Inside a 250 mm long forearm sleeve, something must keep the zip and eight tube ports off the patient's skin. Taking the wrist edge and the zip's centreline as datums, the cloth is open 4 mm to each side, and a row of stitches runs down the left tape at 6.2 mm. The ports sit 10 mm to the right, at 28 mm from the wrist and then every 25 mm; each has a 0.5 mm flange with a 1.8 mm tube turning away over it. The sleeve opens fully at the zip, widens toward the elbow and is wiped clean. We build 50 sleeves a year.

It lies against skin, so it is soft, close-woven cloth, 1 mm thick. Laser cutting seals the edges, so they need no hem.

The zip has to open, so only the left edge is sewn. A flat strip 12 mm wide starts 9.5 mm left of the centreline, 3.3 mm beyond the stitches, and ends 2.5 mm right of it, under the opening.

From there a loose flap folds down by 21° on a 2 mm inside radius. Over the ports' middles this leaves about 2.7 mm, enough for the 0.5 mm flange and the 1.8 mm tube.

The flap is 4 mm wide at the wrist edge, where there are no ports. It grows to 10 mm by 20 mm from the edge, before the first port, and to 18 mm at the elbow, where the sleeve has more room.

The part in CadQuery (millimetres):

```python
"""Zip guard. Its top lies on z = 0, up to the fold at x = 0."""

import cadquery as cq

LENGTH = 250  # wrist to elbow
GUARD_W = 12
GUARD_T = 1
GUARD_DROOP, GUARD_BEND_R = 21, 2  # its free flap lies between the skin and the ports with their tubes
GUARD_FLAP = [(4, 0), (10, 20), (18, LENGTH)]  # the flap's width, at distances from the wrist

fold_z = -GUARD_T - GUARD_BEND_R
section = cq.Workplane("YZ").rect(LENGTH, -GUARD_T, centered=False)
strip = section.extrude(-GUARD_W)
bend = (
    cq.Workplane("YZ")
    .polyline([(0, -GUARD_T), (LENGTH, -GUARD_T), (LENGTH, 0), (0, 0)])
    .close()
    .revolve(GUARD_DROOP, (0, fold_z), (1, fold_z))
)
flap = (
    cq.Workplane("XY", origin=(0, 0, -GUARD_T))
    .polyline([(0, 0), *GUARD_FLAP, (0, LENGTH)])
    .close()
    .extrude(GUARD_T)
    .rotate((0, 0, fold_z), (0, 1, fold_z), GUARD_DROOP)
)

result = strip.union(bend).union(flap)
```
